- Carries one finger of a pneumatic gripper and slides 80 mm. Each gripper has two that must be interchangeable: 2,000 a year.
- Datum: inner end, centre of the sole; x outward, z up.
- Slot: anodised aluminium, greased, 204 long; crossbar 20.4 wide and 9 high, neck 10.4 wide, top face at z 16. Its coating takes 0.02 of the fit; play must stay under 0.05.
- Pinion on the +y side: module 1, 20 teeth, 20°, z 0.6 to 8.6, axis at y 19.2. It stands at x 12 with the jaw open, a tooth pointing at the jaw, and at x 92 closed.
- Driver, 9.5 thick, on the inner end: M4 screws at z 3.4 and 11.6; 2 mm dowels at y ±3, z 7.5.
- Finger on top: M5 at x 84, 94 and 104, with 7 mm sleeves 1.6 deep.
- Loads: 1,500 N upward at x 94, at rest; 341 N along x.

The slot asks for a hard, straight slider and the pinion for hard teeth, so both are cut in one bar of 16MnCr5, case-hardened and ground on the guide faces.

- Foot 8.95 high and neck 10.35 wide leave 0.05 in the slot, 0.03 after coating.
- The rack's 31 gaps run from x 5.7 to 100, past both ends of the pinion's range. One gap lies exactly at x 12, to take the tooth that points there.
- Tooth ends lie 0.4 back from sole and shoulder, so no tooth scrapes the aluminium.
- A round relief between neck and shoulder gives the grinding wheel room to run out.
- At 112 long, jaw, driver and stroke take 201.5 of the slot's 204 mm.
- The top stands 1 mm above the slot's face, so a finger clears the body.
- Finger threads are 11 deep. Their drill points stop about 2 mm above the sole.

The model, in build123d:

```python
"""Jaw. Origin under the inner end; the rack is on the +Y flank."""

from math import pi, radians, tan
from build123d import *

EDGE = 0.3  # edge break and lead-in
DRILL_POINT = 140
TAP_DRILL = {4: 3.3, 5: 4.2, 6: 5.1}  # drill for each M size; the jaw has only M4 and M5
JAW_Y = 19.2
NECK_W = 10.4
SLOT_Z = 33
SLOT_H = 9
GUIDE_PLAY = 0.05  # the slot's anodising takes 0.02 of it; ground jaws are graded in steps of 0.01
JAW_X, JAW_L, JAW_TOP, FOOT_W = -12, 112, 50, 20
JAW_Z = SLOT_Z + GUIDE_PLAY / 2
JAW_H, FOOT_H, JAW_W = JAW_TOP - JAW_Z, SLOT_H - GUIDE_PLAY, NECK_W - GUIDE_PLAY
FINGER_X, FINGER_PITCH = 82, 10
FINGER_HOLES = [FINGER_X - JAW_X + k * FINGER_PITCH for k in (-1, 0, 1)]
FINGER_THREAD, FINGER_DRILLED = 11, 14
JAW_SCREW_ZS = (44.6, 36.4)
JAW_THREAD, JAW_DRILLED = 8.5, 11
DOWEL_D = 2
DOWEL_Y = 3
DOWEL_HOLE = 3.5
DOWEL_PLAY = 0.02
DOWEL_DRILL, DOWEL_DRILLED = 1.8, 4
DOWEL_Z = sum(JAW_SCREW_ZS) / 2
RELIEF_D, RELIEF_OUT = 1, 0.2  # round grinding relief between neck and shoulder
FINGER_SLEEVE = (7, 5.3, 3, 1.6)
MODULE = 1
TEETH = 20
PRESSURE_ANGLE = 20
PITCH_R, TOOTH_PITCH = MODULE * TEETH / 2, pi * MODULE
RACK_GAPS, RACK_START = 31, -JAW_X - 2 * TOOTH_PITCH
RACK_Y = JAW_Y - PITCH_R
RACK_L = (RACK_GAPS - 1) * TOOTH_PITCH
RACK_STEP, RACK_STEP_Y, RACK_STEP_R = 0.4, 7.8, 3  # the tooth ends lie back from sole and shoulder and touch no aluminium
HANGING = (Align.CENTER, Align.CENTER, Align.MAX)


def point_length(d, point=DRILL_POINT):
    """How far a drill's tip runs ahead of its full diameter."""
    return d / 2 / tan(radians(point / 2))


def mouth(at, out):
    """The place of a hole on a face that looks toward out."""
    return Plane(origin=at, z_dir=out).location


def half_section(*points):
    """The sketch of a round piece from (radius, z) corners, to revolve about Z."""
    with BuildSketch(Plane.XZ) as section:
        with BuildLine():
            Polyline(*points, close=True)
        make_face()
    return section.sketch


def drilled(d, depth, point=DRILL_POINT):
    """The room of a drilled hole, down from z = 0."""
    with BuildPart() as hole:
        revolve(half_section((0, 1), (d / 2, 1), (d / 2, -depth), (0, -depth - point_length(d, point))), Axis.Z)
    return hole.part


def tapped(d, thread, depth, point=DRILL_POINT):
    """The room of a blind tapped hole, down from z = 0."""
    with BuildPart() as hole:
        add(drilled(TAP_DRILL[d], depth, point))
        with Locations((0, 0, 1)):
            Cylinder(d / 2, thread + 1, align=HANGING)
    return hole.part


def dowel_hole(d):
    """The room of a countersunk, reamed blind hole, down from z = 0."""
    with BuildPart() as hole:
        add(drilled(DOWEL_DRILL, DOWEL_DRILLED))
        revolve(half_section((0, 0), (d / 2 + EDGE, 0), (d / 2, -EDGE), (d / 2, -DOWEL_HOLE), (0, -DOWEL_HOLE)), Axis.Z)
    return hole.part


foot, neck = FOOT_W / 2, JAW_W / 2
slope = tan(radians(PRESSURE_ANGLE))
with BuildPart() as jaw:
    with BuildSketch(Plane.YZ):
        with BuildLine():
            Polyline((0, 0), (foot, 0), (foot, FOOT_H - EDGE), (foot - EDGE, FOOT_H), (neck, FOOT_H), (neck, JAW_H), (0, JAW_H))
            mirror(about=Plane.YZ)
        make_face()
    extrude(amount=JAW_L, dir=(1, 0, 0))
    levels = jaw.edges().group_by(Axis.Z)
    chamfer(levels[0] + levels[-1], EDGE)
    with BuildSketch(Plane.YZ):
        for s in (1, -1):
            SlotCenterPoint((s * (neck + RELIEF_D), FOOT_H + RELIEF_D), (s * (neck + RELIEF_OUT), FOOT_H + RELIEF_OUT), RELIEF_D)
    extrude(amount=JAW_L, dir=(1, 0, 0), mode=Mode.SUBTRACT)

    root, top = TOOTH_PITCH / 4 - 1.25 * MODULE * slope, TOOTH_PITCH / 4 + MODULE * slope
    with BuildSketch():
        with Locations(*[(RACK_START + k * TOOTH_PITCH, RACK_Y) for k in range(RACK_GAPS)]):
            Polygon((-root, -1.25 * MODULE), (root, -1.25 * MODULE), (top, MODULE), (-top, MODULE), align=None)
    extrude(amount=FOOT_H, mode=Mode.SUBTRACT)
    with BuildSketch(Plane.XY, Plane.XY.offset(FOOT_H - RACK_STEP)):
        with Locations((RACK_START + RACK_L / 2, RACK_STEP_Y + RACK_STEP_R)):
            SlotCenterToCenter(RACK_L, 2 * RACK_STEP_R)
    extrude(amount=RACK_STEP, mode=Mode.SUBTRACT)

    # finger seat: M5 threads under seats for 7 mm centring sleeves
    with Locations(*[(x, 0, JAW_H) for x in FINGER_HOLES]):
        add(tapped(5, FINGER_THREAD, FINGER_DRILLED), mode=Mode.SUBTRACT)
        Hole(FINGER_SLEEVE[0] / 2, FINGER_SLEEVE[3])
    with Locations(*[mouth((0, 0, z - JAW_Z), (-1, 0, 0)) for z in JAW_SCREW_ZS]):
        add(tapped(4, JAW_THREAD, JAW_DRILLED), mode=Mode.SUBTRACT)
    with Locations(*[mouth((0, s * DOWEL_Y, DOWEL_Z - JAW_Z), (-1, 0, 0)) for s in (1, -1)]):
        add(dowel_hole(DOWEL_D + DOWEL_PLAY), mode=Mode.SUBTRACT)

result = jaw.part
```
